Take the rear end of a connector's housing as datum. It has an M45 × 2 internal thread 13 mm deep, with a 40 mm bore beyond it, and is 53.4 mm across outside, with twelve flutes, 6 mm wide and 13 mm long, whose floors lie 24.8 mm from the axis. This piece screws in and drives a washer, 39.6 mm outside and 30.4 mm inside, that lies 14.5 mm deep as delivered and must go 3 mm deeper to squeeze a cord seal. A 2.9 × 9.5 mm tapping screw, entering a flute, has to lock it anywhere in that travel. Behind it, two clamp jaws, 20.4 mm long, grip cords of up to 29 mm; they slide toward the axis on pegs 8.4 mm across and 9 mm long, one on each jaw, 24.4 mm either side of it. A channel in each jaw's front end, 3.7 mm wide and 6.9 mm deep, takes a guide. On a 29 mm cord, squeezed by 1 mm a side, the faces that carry the pegs stand 10.5 mm from the axis. A pull of 150 N on the cord comes through those pegs, outdoors and in the wet.

One moulding in PA6 V0 can combine thread, skirt and jaw supports; a core unscrews from the thread, and one slide forms the cross holes.

The M45 spigot ends in a nose with a wall of about 2.6 mm, which pushes the washer. Its throat lets a 29 mm cord through. As delivered, 3 mm remain between the web behind the thread and the housing's end, which gives the travel. A skirt 56 mm inside covers the housing's end and carries a boss for the lock screw, 8 mm inside the datum; after 3 mm of travel the screw is still within the flute.

Two tongues, 6.3 mm thick and 20.8 mm long, reach back for the jaws. Each has an 8.6 mm hole for the pegs between two cored slots. About 26 mm² remains beside the hole, so half the pull, 75 N, gives 3 MPa there. The 1.9 mm strip between hole and slot, on which the peg bears, also bends and needs a test. A 29 mm cord is the worst case: the pegs then enter the tongues by only about 1.5 mm. The load lies 2.3 mm off the tongue's middle, and the 3 MPa becomes 75 / 26 × (1 + 6 × 2.3 / 6.1) = 9 MPa, still little for wet PA6. The test must use that cord; if the pegs ride out of their holes, they must be made longer, and the recess in the opposite jaw that takes each peg's tip on a thin cord must be deepened as much.

The outside is 64 mm over its rounds with four flats at 60 mm, for hand or wrench.

CAD program (build123d, mm):

```python
"""Cord grip nut. Origin on the rear face, where the tongues start: as delivered, 6 mm behind the housing's end. Z points into the housing.

NUT_Z, WASHER_Z and LOCK_Z are measured from a joint in the housing, 95.5 mm ahead of that end.
"""

from math import radians, tan
from build123d import *

DRAFT = 0.5
SLOPE = tan(radians(DRAFT))
WALL = 3
THREAD_D = 45
CUP_R = 20
FLUTE_R = 24.8
NUT_Z, NUT_L, NUT_R, NUT_FLATS, NUT_BORE_R, NUT_CHAMFER = -101.5, 19.3, 32, 60, 28, 1
THREAD_L, NUT_THROAT_R, WASHER_Z = 13, 18.6, -81
LOCK_Z, LOCK_BOSS_R, LOCK_BOSS_Y, LOCK_L, LOCK_PILOT = -87.5, 4.2, 34.7, 9.5, 2.3
TONGUE_L = 20.8
TONGUE_T = 6.3
TONGUE_X = 18.8
CLAMP_X = 24.4
PEG_R = 4.2
TONGUE_SLOT = 7.2
GUIDE_W = 3
GUIDE_L = 6.5
GUIDE_Y = 24
SUB = Mode.SUBTRACT
UPRIGHT = Rot(-90, 0, 0)  # stands a feature that is built along Z up along Y


def turned(*profile, angle=360):
    """A profile of (r, z) revolved about Z."""
    with BuildPart() as body:
        with BuildSketch(Plane.XZ):
            Polygon(*profile, align=None)
        revolve(axis=Axis.Z, revolution_arc=angle)
    return body.part


def rounded(body, z, radius):
    """The body with its edges at height z rounded."""
    return body.fillet(radius, body.edges().filter_by(lambda e: e.bounding_box().size.Z < 0.01 and abs(e.center().Z - z) < 0.01))


def cone(r, z0, z1, draft=DRAFT, edge=0):
    """A round of radius r at z0 that narrows toward z1, where its edge may be rounded."""
    body = turned((0, z0), (r, z0), (r - abs(z1 - z0) * tan(radians(draft)), z1), (0, z1))
    return rounded(body, z1, edge) if edge else body


def drafted(outline, z0, z1, draft=DRAFT):
    """An outline at z0 that narrows toward z1."""
    with BuildPart() as body:
        extrude(outline, abs(z1 - z0), taper=draft)
    return Pos(0, 0, z0) * (body.part if z1 > z0 else body.part.mirror(Plane.XY))


def block(x0, x1, y0, y1, z0, z1, corner=0, draft=DRAFT):
    """A rectangle at z0 that narrows toward z1."""
    with BuildSketch() as outline:
        with Locations(((x0 + x1) / 2, (y0 + y1) / 2)):
            RectangleRounded(x1 - x0, y1 - y0, corner) if corner else Rectangle(x1 - x0, y1 - y0)
    return drafted(outline.sketch, z0, z1, draft)


def facets(inset=0):
    """The cord grip's outline: a round with four flats."""
    with BuildSketch() as outline:
        Circle(NUT_R - inset)
        Rectangle(NUT_FLATS - 2 * inset, NUT_FLATS - 2 * inset, rotation=45, mode=Mode.INTERSECT)
    return outline.sketch


def jaw_room():
    """What is cut from the nut above its tongues."""
    return block(-40, 40, TONGUE_T / 2 - TONGUE_L * SLOPE, 40, -TONGUE_L, 0)


nose, male, crest, lock = WASHER_Z - NUT_Z, THREAD_D / 2, WALL + THREAD_L, LOCK_Z - NUT_Z
with BuildPart() as nut:
    add(drafted(facets(), NUT_L, -TONGUE_L))
    chamfer(nut.edges().group_by(Axis.Z)[-1], NUT_CHAMFER)
    # two tongues, each with a guide hole for a jaw's peg between two cored slots
    with PolarLocations(0, 2):
        add(jaw_room(), mode=SUB)
    with Locations(*[Pos(x, 0, -TONGUE_L / 2) * UPRIGHT for x in (-CLAMP_X, CLAMP_X)]):
        add(cone(PEG_R + 0.1, -TONGUE_T, TONGUE_T, 0), mode=SUB)
        for along in (-TONGUE_SLOT, TONGUE_SLOT):
            add(block(-4, 4, along - 1, along + 1, TONGUE_T, -TONGUE_T, 0.6), mode=SUB)
    add(block(-TONGUE_X, TONGUE_X, -9, 9, -TONGUE_L, 0), mode=SUB)
    with PolarLocations(0, 2):  # a guide for each jaw's crown
        add(block(-GUIDE_W / 2, GUIDE_W / 2, GUIDE_Y, NUT_R - 0.25, 0, -GUIDE_L))
    # skirt, and the threaded spigot whose nose drives the washer
    add(cone(NUT_BORE_R, NUT_L, WALL, edge=0.8), mode=SUB)
    add(turned((0, WALL), (male, WALL), (male, crest), (CUP_R - 0.3, crest), (CUP_R - 0.4, nose), (0, nose)))
    add(turned((0, 0), (NUT_THROAT_R, 0), (NUT_THROAT_R - 0.15, crest - 2.5), (CUP_R - WALL + 0.1, crest - 0.5), (CUP_R - WALL, nose), (0, nose)), mode=SUB)
    with Locations(Pos(0, 0, lock) * UPRIGHT):
        add(cone(LOCK_BOSS_R, NUT_R - 2, LOCK_BOSS_Y, 1))
        add(cone(2.9, LOCK_BOSS_Y, FLUTE_R + LOCK_L - 0.5), mode=SUB)  # the point lands before the head
        add(cone(LOCK_PILOT / 2, LOCK_BOSS_Y, NUT_BORE_R - 1, 0), mode=SUB)

result = nut.part
```
